A small off-road vehicle carries each wheel on a stub axle that leaves the hull through a 2.28 mm steel side wall. This part seats the outer bearing on that wall. Datum: the axle's axis and the wall's outer face.

- Bearing unit: 100 mm pilot, 10 high; four M12 bolts on a 120 mm circle, at 45°. Its mounting face lies 19 mm outside the wall, its balls 11 mm further out.
- A 40 × 62 × 7 shaft seal sits behind the bearing, concentric with it. The wall has a 56 mm hole there.
- Load: 13.1 kN upward at the bearing. The wall alone can't take the bending.
- Stiff members meet the wall 112.5 mm below the axis (hull floor) and 237.5 mm above it (top frame).
- The tyre turns 50 mm outside the wall.
- The hull is welded steel, in mud and water.
- 80 a year.

The load acts 30 mm outside the wall, so 13.1 kN makes 393 N m. I take it to the floor and the top frame with the pad itself. Between them, over 350 mm, the couple is about 1.12 kN.

I cut the outline from 19.05 mm S235 plate, which welds to the hull without trouble. Two splayed legs, 180 over their feet, reach the floor. One arm, 28 wide, runs up to a 60 mm head at the top frame. The arm bends with 1.12 kN × 176 mm = 197 N m at the disc's edge, about 116 MPa.

The disc is 122 across, with a 26 mm lobe round each M12 thread. The pilot's seat is 10.5 deep and the seal's seat lies behind it; I mill both in one setting, so that the seal runs true to the bearing. The wall's smaller hole stops the seal from going through.

The model, in CadQuery:

```python
"""Outer bearing pad."""

import math
import cadquery as cq

SLAB = 19.05
TYRE_D = 635
AXLE_Z = TYRE_D / 2
HULL_TOP = 555
NOSE_X = 732
BELLY = [(170, 245), (300, 205), (685, 205), (NOSE_X, 243)]
PAD_D = 122
PAD_LOBE = 26
PILOT_DEPTH = 10.5
SEAL_D = 62
SEAT_CHAMFER = 0.8
PAD_LEG, PAD_STANCE, PAD_SPLAY = 24, 180, 23  # the outer pad's two legs: width of a foot, width over both, degrees off the upright
PAD_ARM, PAD_HEAD = 28, (60, 8)  # the width of its upright arm; width and height of that arm's head
UNIT_CIRCLE = 120
UNIT_PILOT = (100, 10)


def circle_of(d, count, start=0):
    return [(d / 2 * math.cos(a), d / 2 * math.sin(a)) for a in (math.radians(start + 360 * k / count) for k in range(count))]


def mirrored(half):
    """A closed outline from its half at +x."""
    return [*half, *[(-x, y) for x, y in half[::-1] if x]]


def turned(*section):
    """A solid of revolution about z, from its half section (radius, z)."""
    return cq.Workplane("XZ").polyline(section).close().revolve(360, (0, 0), (0, 1))


UNIT_BOLTS = circle_of(UNIT_CIRCLE, 4, 45)

seal, pilot, floor = SEAL_D / 2, UNIT_PILOT[0] / 2, SLAB - PILOT_DEPTH
foot, top = BELLY[1][1] - AXLE_Z, HULL_TOP - AXLE_Z
toe, head, neck = PAD_STANCE / 2, PAD_HEAD[0] / 2, PAD_ARM / 2
hip, chin = toe + foot * math.tan(math.radians(PAD_SPLAY)), top - PAD_HEAD[1]

pad = (
    cq.Workplane("XY")
    .polyline(mirrored([(0, 0), (toe - PAD_LEG, foot), (toe, foot), (hip, 0), (neck, 0), (neck, chin - (head - neck)), (head, chin), (head, top)]))
    .close()
    .extrude(SLAB)
    .union(cq.Workplane("XY").circle(PAD_D / 2).extrude(SLAB))
    .union(cq.Workplane("XY").pushPoints(UNIT_BOLTS).circle(PAD_LOBE / 2).extrude(SLAB))
    .cut(cq.Workplane("XY").pushPoints(UNIT_BOLTS).circle(12 / 2).extrude(SLAB))
    .cut(turned((0, 0), (seal, 0), (seal, floor - SEAT_CHAMFER), (seal + SEAT_CHAMFER, floor), (pilot, floor), (pilot, SLAB - SEAT_CHAMFER), (pilot + SEAT_CHAMFER, SLAB), (0, SLAB)))
)

result = pad
```
